The input gear of a small planetary reducer sits on the end of its shaft and drives three planets. Heights are in mm from the shaft's end face.

- Shaft: bore 10.00, 9 deep, with a 0.5 chamfer at its mouth, in a collar 24 in diameter. The gear must be fixed without play and without a screw.
- Planets: 18 teeth, module 0.6, 20°, no shift, on a radius of 16.2; their teeth lie from 6.5 to 16.5.
- The planet carrier turns round the gear at a third of its speed. Its bore is 24 wide, starts at 2 and is closed at 18.
- The planets are already in place when the gear is pushed in among them.
- 1.5 N m in starts and stops, 3,000 rpm, greased for life.
- No tooth grinding is available.
- One per reducer, 1,000 a year.

A centre distance of 16.2 mm leaves 36 teeth for the sun. Its tips are 22.8 mm across, 0.6 mm clear of the carrier all round. Each planet takes 1.5/(3 x 0.0108) = 46 N, which is light for module 0.6, but every sun tooth meets three planets. So it is 16MnCr5, turned, hobbed and case hardened on the teeth.

The teeth are 11 mm wide and reach 0.5 mm past the planets at each end. The gear ends at 17 mm, 1 mm short of the carrier's closed end. Below the teeth, a neck of 16 mm is thinner than the 20.1 mm root circle, which gives the hob room to run out. It joins the teeth with a 1 mm radius.

The shank is ground to 10.03 mm and pressed in, with the neck's shoulder on the shaft face. At 8.5 mm long it stops short of the bore's end. The free end of the teeth is chamfered so that it finds its way between the planets.

The model, in FreeCAD:

```python
"""Sun gear. The origin is the shoulder that seats on the input shaft."""

import FreeCAD as App
import Part
from FreeCAD import Vector
from math import acos, atan, cos, degrees, pi, radians, sin, tan

LEAD = 0.5  # lead-in of bores, spigots and shaft ends
MOUTH = 0.3  # chamfer on the edge of the neck's shoulder
ROOT_R = 0.5  # inside corners of pieces that are quenched
SLIP = 0.03  # tolerance in finding an edge by its radius and height
PRESSURE_ANGLE, BACKLASH = 20, 0.015  # taken off each gear but the planets
PLANET_MODULE = 0.6
SUN_TEETH = 36
SUN_W, SUN_NECK_D, SUN_NECK_L, SUN_NECK_R, SUN_SHANK_D, SUN_SHANK_L, SUN_PRESS = 11, 16, 6, 1, 10, 8.5, 0.03

ORIGIN, AXIS_Z = Vector(0, 0, 0), Vector(0, 0, 1)


def polar(r, angle):
    return Vector(r * cos(radians(angle)), r * sin(radians(angle)), 0)


def section(*steps):
    """Half section of a turned piece from its corners (diameter, height) or (diameter, height, chamfer)."""
    points = [Vector(step[0] / 2, 0, step[1]) for step in steps]
    outline = []
    for k, (step, point) in enumerate(zip(steps, points)):
        neighbours = points[k - 1], points[(k + 1) % len(points)]
        outline += [point + (other - point).normalize() * step[2] for other in neighbours] if len(step) > 2 else [point]
    return Part.Face(Part.makePolygon(outline + outline[:1]))


def circle_at(part, d, z):
    circles = [edge for edge in part.Edges if isinstance(edge.Curve, Part.Circle)]
    return [edge for edge in circles if abs(edge.Curve.Radius - d / 2) + abs(edge.Curve.Center.z - z) < SLIP]


def pitch_radius(module, teeth, helix=0):
    return module * teeth / 2 / cos(radians(helix))


def tip_diameter(module, teeth, shift=0, helix=0):
    return 2 * (pitch_radius(module, teeth, helix) + module * (1 + shift))


def involute_teeth(module, teeth, shift=0, helix=0, addendum=1, dedendum=1.25, backlash=BACKLASH):
    """Transverse section of an involute gear, with a tooth on +X."""
    pitch = pitch_radius(module, teeth, helix)
    alpha = atan(tan(radians(PRESSURE_ANGLE)) / cos(radians(helix)))
    base, root, tip = pitch * cos(alpha), pitch - module * (dedendum - shift), pitch + module * (addendum + shift)
    half = (pi / 2 + 2 * shift * tan(radians(PRESSURE_ANGLE))) / teeth - backlash / 2 / pitch + tan(alpha) - alpha
    start = max(base, root)
    radii = [start + (tip - start) * share for share in (0, 0.15, 0.4, 0.7, 1)]
    flank = [(r, degrees(half - tan(acos(base / r)) + acos(base / r))) for r in radii]
    step, foot = 360 / teeth, flank[0][1]
    sides = []
    for side in (-1, 1):
        curve = Part.BSplineCurve()
        curve.interpolate([polar(r, side * angle) for r, angle in flank])
        edges = [curve.toShape()]
        if root < base:
            edges.append(Part.LineSegment(polar(base, side * foot), polar(root, side * foot)).toShape())
        sides.append(edges)
    crest = Part.Arc(polar(tip, -flank[-1][1]), polar(tip, 0), polar(tip, flank[-1][1])).toShape()
    gap = Part.Arc(polar(root, foot), polar(root, step / 2), polar(root, step - foot)).toShape()
    tooth = sides[0][::-1] + [crest] + sides[1] + [gap]  # in order around the outline
    return Part.Face(Part.Wire([edge.rotated(ORIGIN, AXIS_Z, k * step) for k in range(teeth) for edge in tooth]))


def tooth_lead_in(tip, z, way):
    """What a chamfer takes off the teeth at the end z, which looks up (1) or down (-1), so that they slide into mesh."""
    return section((tip - 2 * LEAD, z), (tip + 2 * LEAD, z), (tip + 2 * LEAD, z - way * 2 * LEAD))


shank = SUN_SHANK_D + SUN_PRESS
profile = section((0, -SUN_SHANK_L), (shank, -SUN_SHANK_L, LEAD), (shank, 0), (SUN_NECK_D, 0, MOUTH), (SUN_NECK_D, SUN_NECK_L), (0, SUN_NECK_L))
sun = profile.revolve(ORIGIN, AXIS_Z, 360)
teeth = involute_teeth(PLANET_MODULE, SUN_TEETH).translated(Vector(0, 0, SUN_NECK_L)).extrude(Vector(0, 0, SUN_W))
sun = sun.fuse(teeth).removeSplitter()
sun = sun.makeFillet(SUN_NECK_R, circle_at(sun, SUN_NECK_D, SUN_NECK_L))
sun = sun.makeFillet(ROOT_R, circle_at(sun, shank, 0))
lead_in = tooth_lead_in(tip_diameter(PLANET_MODULE, SUN_TEETH), SUN_NECK_L + SUN_W, 1)
sun = sun.cut(lead_in.revolve(ORIGIN, AXIS_Z, 360))

result = sun
Part.show(result)
```
